Design the input shaft of a feed reducer that must hold its load when the oil supply fails.

It drives a bought, throated bronze wheel: module 1.25, 30 teeth, one start, right-handed, 27.5 mm centres, 12 mm face. Measure from the mesh, outward to the motor.

- Two 6001 bearings (12 x 28 x 8) have their outer sides at -30 and +30. The inner one is in the housing first, and the wheel too, so the shaft has to be screwed past the wheel and pushed into that bearing.
- A 12 mm lip seal runs at +40 to +47.
- A coupling hub, bore 12 with a 4 mm key, sits from +65 to +90.

It turns at up to 600 rpm in gear oil. The wheel pushes back with about 340 N along the shaft, and a jam can bring 5 N m from the motor. Quantity: 100 a year.

Centres and wheel leave a worm of 17.5 mm pitch diameter, 20 mm over the thread. Its lead angle is atan(1.25 / 17.5) = 4.1 degrees, small enough to hold at rest.

The order of assembly shapes the inner end. The thread's root is 14.4 mm, so everything ahead of it is 14 mm or less and passes the wheel. The inner seat is a plain 12 mm that slides into its bearing; the outer one is 0.01 mm over for a press fit against a 16 mm shoulder.

The thread is 24 mm long for a 12 mm wheel. The outer seat runs on under the seal, and the coupling's end is 0.03 mm smaller so that the hub slides on.

At the keyseat 9.5 mm of the shaft is left, where 5 N m gives about 30 MPa.

Steel 16MnCr5 is turned, threaded and case-hardened. The seats are ground, but the flanks only polished, which is enough for these loads and costs less.

The model, in FreeCAD:

```python
"""First worm. The feed worms turn slowly; their flanks are polished after hardening, not ground.

Z runs from the shaft's inner end toward the motor; the mesh is at z = 30.
"""

import math
import FreeCAD as App
import Part
from FreeCAD import Vector

KEYS = {4: (4, 2.5, 1.8), 5: (5, 3, 2.3), 6: (6, 3.5, 2.8), 8: (7, 4, 3.3), 10: (8, 5, 3.3)}  # DIN 6885 by width: height, depth in shaft, depth in hub
EDGE = 0.5  # lead-in on turned edges
SLIP = 0.03  # off the shaft, for keyed hubs and spigots
K6 = 0.01


def worm_set(module, starts, teeth, worm_d, tip_d, backlash):
    """The sizes of a DIN 3975 worm and its throated wheel, from their axial module."""
    return dict(module=module, starts=starts, teeth=teeth, worm_d=worm_d, tip_d=tip_d, backlash=backlash, pitch_d=module * teeth,
                centres=(module * teeth + worm_d) / 2, lead=starts * math.pi * module)


FIRST_GEAR = worm_set(module=1.25, starts=1, teeth=30, worm_d=17.5, tip_d=41, backlash=0.2)
FIRST_WORM = [(12, 8), (14, 10), (20, 24), (14, 6), (16, 4), (12 + K6, 28), (12 - SLIP, 40)]
FIRST_WORM_KEY = (4, 18, 108)
X = Vector(1, 0, 0)
Z = Vector(0, 0, 1)


def reach(steps, count=None):
    """The length of a table's first steps."""
    return sum(length for _, length in steps[:count])


def contour(steps, edge=EDGE):
    """Corners (radius, z) of a table of steps. Edges that stand free toward an end are chamfered."""
    points = []
    for k, (d, length) in enumerate(steps):
        start, end = reach(steps, k), reach(steps, k + 1)
        lead, trail = [all(d - other > 2.5 * edge for other, _ in others) for others in (steps[:k], steps[k + 1:])]
        points += [(d / 2 - edge, start), (d / 2, start + edge)] if lead else [(d / 2, start)]
        points += [(d / 2, end - edge), (d / 2 - edge, end)] if trail else [(d / 2, end)]
    return points


def outline(points):
    """A closed wire through corners (radius, z) in the XZ plane."""
    return Part.makePolygon([Vector(r, 0, z) for r, z in points + points[:1]])


def half_section(steps):
    """What is revolved about Z to give a turned piece."""
    return Part.Face(outline(contour(steps) + [(0, reach(steps)), (0, 0)]))


def key_floor(steps, key):
    """The height over the axis of the floor of a shaft's keyseat (width, length, middle), on the +X side."""
    d = next(d for k, (d, _) in enumerate(steps) if reach(steps, k + 1) > key[2])
    return round(d / 2, 1) - KEYS[key[0]][1]


def keyseat(steps, key):
    width, length, middle = key
    x, r = key_floor(steps, key), width / 2
    low, high = middle - length / 2, middle + length / 2
    edges = [
        Part.LineSegment(Vector(x, r, low + r), Vector(x, r, high - r)),
        Part.Arc(Vector(x, r, high - r), Vector(x, 0, high), Vector(x, -r, high - r)),
        Part.LineSegment(Vector(x, -r, high - r), Vector(x, -r, low + r)),
        Part.Arc(Vector(x, -r, low + r), Vector(x, 0, low), Vector(x, r, low + r)),
    ]
    return Part.Face(Part.Wire([edge.toShape() for edge in edges]))


def worm_groove(gear):
    """(radius, half width) at the floor of a worm's groove and just over its crest; flanks of 20 degrees."""
    m = gear["module"]
    return [(gear["worm_d"] / 2 + h, gear["lead"] / gear["starts"] / 4 + h * math.tan(math.radians(20))) for h in (-1.25 * m, m + 0.3)]


def helical_groove(groove, lead, through, start, end):
    """A groove that crosses +X at the height `through`, in whole turns that run out past start and end."""
    (r0, w0), (r1, w1) = groove
    first = through + lead * math.floor((start - w1 - through) / lead + 0.5) - lead / 2
    turns = math.ceil((end + w1 - first) / lead)
    path = Part.Wire(Part.makeLongHelix(lead, turns * lead, r0, 0).Edges)
    profile = outline([(r0, -w0), (r1, -w1), (r1, w1), (r0, w0)])
    sweep = path.makePipeShell([profile], True, True)
    return sweep.rotated(Vector(0, 0, 0), Z, 180).translated(Vector(0, 0, first))


def thread_step(steps):
    """Where a worm's thread lies: the index of its largest step."""
    return max(range(len(steps)), key=lambda k: steps[k][0])


def threaded_shaft(steps, threaded, groove, lead, crossings):
    """A turned shaft with helical grooves in one of its steps, one for each height at which a groove crosses +X."""
    shaft = half_section(steps).revolve(Vector(0, 0, 0), Z, 360)
    # the groove's floor lies outside the neighbouring steps, so its run-out leaves them whole
    for through in crossings:
        shaft = shaft.cut(helical_groove(groove, lead, through, reach(steps, threaded), reach(steps, threaded + 1)))
    return shaft


steps = FIRST_WORM
gear = FIRST_GEAR
key = FIRST_WORM_KEY

k = thread_step(steps)
crossings = [reach(steps, k) + steps[k][1] / 2 + start * gear["lead"] / gear["starts"] for start in range(gear["starts"])]
part = threaded_shaft(steps, k, worm_groove(gear), gear["lead"], crossings)
part = part.cut(keyseat(steps, key).extrude(X * KEYS[key[0]][0]))

result = part
Part.show(result)
```
